This lid closes the rear box of a toy forklift and is the base for a hand-worked syringe lying lengthwise above it, whose flange passes a thumb's push of up to 50 N forwards into the lid. Measured forwards from the box's rear edge, each of the two 3 mm box sides, with middles 17 mm either side of the centreline, has upright tongues 10 mm long centred at 11.5 and 67.5 mm; three upright 3 mm cradle plates stand across the centreline at 11.5, 23.5 and 35.5 mm on tongues 10 mm wide; and the syringe's 1.8 mm thick flange, its rear face at 3 mm, dips 1.5 mm below the lid's underside and is 14.6 mm wide at 3 mm above that underside. Cab walls leave 45 mm of width, children fit it without glue using 1.3 mm rubber bands, and 2,000 are needed yearly.

The lid is a slotted plate, so it is laser cut from 3 mm MDF. It measures 76.5 × 43 mm, which leaves 1 mm to each cab wall.

Four slots of 10.25 × 3.25 mm take the box sides' tongues, with 2.9 mm of board outside them. Three more, turned across, take the cradle plates. Bands over the tongues on both faces hold everything.

The slot for the flange settles the strength. It is 2.2 mm wide, so the flange has 0.4 mm of play in all and the syringe hardly shifts between push and pull. It is 18 mm long, which clears the flange by 1.7 mm at each end.

A thumb's push lands on the 4.9 mm strip between this slot and the nearest cradle slot. Even with all 50 N there, the stress is 50 × 10.25/4 / (3 × 4.9²/6) = 11 MPa, about half of what thin MDF bears. The strip behind the flange is only 2.8 mm, but it sees just the pull.

CAD program (CadQuery, mm):

```python
"""Box lid. x runs rearwards, with the box's rear edge at x = 167.5; y = 0 is the centreline, z = 0 the lid's underside."""

import cadquery as cq

SIDES = (-1, 1)
T = 3
PLAY = 0.25  # of a tab in its slot
TAB = 10
INNER_Y = 17  # from the centreline to the middle of a box side
BOX_Y = INNER_Y
BOX_REAR = 167.5
BOX_R = 3
LID_FRONT, LID_W, LID_HOOK_X = 91, 43, (100, 156)
FLANGE_T = 1.8
CONTROL_FLANGE_X = 164.5
SADDLE_PITCH = 12
CONTROL_CRADLE_X = 144
CONTROL_SADDLE_X = [CONTROL_CRADLE_X + k * SADDLE_PITCH for k in (-1, 0, 1)]
EAR_SLOT_W = 2.2
CONTROL_EAR_SLOT = 18


lid = (
    cq.Workplane("XY")
    .box(BOX_REAR - LID_FRONT, LID_W, T, centered=(False, True, False))
    .translate((LID_FRONT, 0, 0))
    .edges("|Z")
    .fillet(BOX_R)
    .pushPoints([(x, side * BOX_Y) for x in LID_HOOK_X for side in SIDES])
    .rect(TAB + PLAY, T + PLAY)
    .cutBlind(T)
    .pushPoints([(x, 0) for x in CONTROL_SADDLE_X])
    .rect(T + PLAY, TAB + PLAY)
    .cutBlind(T)
    .pushPoints([(CONTROL_FLANGE_X - FLANGE_T / 2, 0)])
    .rect(EAR_SLOT_W, CONTROL_EAR_SLOT)
    .cutBlind(T)
)

result = lid
```
